Three controls on the sides of a rail cart are sunk into the wall so that nothing passing can knock them. I'm after the frame that finishes the opening and holds the sunk pan.

Take the opening's centre as datum. The wall is cut out 88 mm wide and 78 high. The pan has a clear mouth of 80 x 70 mm, is folded from 2 mm sheet, and is fixed to the back of your frame. The wall has M5 threads at the corners of a 100 x 90 mm rectangle. There is 65 mm of flat wall above and below the centre. The frame shouldn't stand more than 5 mm off the wall.

Someone will hit the button inside with a fist, and the hall is dusty and wet at times. 180 a year.

A flat ring does the job, so I laser cut it from 2 mm S235, the same gauge as the pan. The two are easy to weld together from behind, where the bead doesn't show, and are painted as one.

Its window is 80 x 70 mm, flush with the inside of the pan, so there is no ledge to catch a glove. The outside is 120 x 110. That covers the wall's cut-out by 16 mm on every side, and leaves 10 mm from each screw's centre to the edge. Upright it takes 55 mm from the centre, inside the 65 available.

The four holes are 5.5 mm for M5. A blow on the button goes through the pan into the ring and presses it against the wall, not against the screws. Outer corners have a 4 mm radius so that they don't snag clothing.

The model, in build123d:

```python
"""Stop bezel."""

from build123d import *

SIDES = (-1, 1)
STOP_BEZEL = (120, 110)
STOP_WINDOW = (80, 70)
SHEET = 2
BEZEL_SCREW_IN = 10
CLEARANCE = {3: 3.4, 4: 4.5, 5: 5.5, 6: 6.6, 8: 9, 10: 11, 12: 13.5, 16: 17.5}


def corners(centre, size, inset=0):
    """The four corners of a rectangle, moved in by inset."""
    return [(centre[0] + i * (size[0] / 2 - inset), centre[1] + j * (size[1] / 2 - inset)) for i in SIDES for j in SIDES]


def pierce(points, d):
    """Round holes in the sketch that is being built."""
    with Locations(*points):
        Circle(d / 2, mode=Mode.SUBTRACT)


def window(centre, size, radius, more=0):
    with Locations(centre):
        RectangleRounded(size[0] + more, size[1] + more, radius, mode=Mode.SUBTRACT)


size = STOP_BEZEL
opening = STOP_WINDOW

with BuildPart() as frame:
    with BuildSketch():
        RectangleRounded(*size, 4)
        window((0, 0), opening, 1)
        pierce(corners((0, 0), size, BEZEL_SCREW_IN), CLEARANCE[5])
    extrude(amount=SHEET)

result = frame.part
```
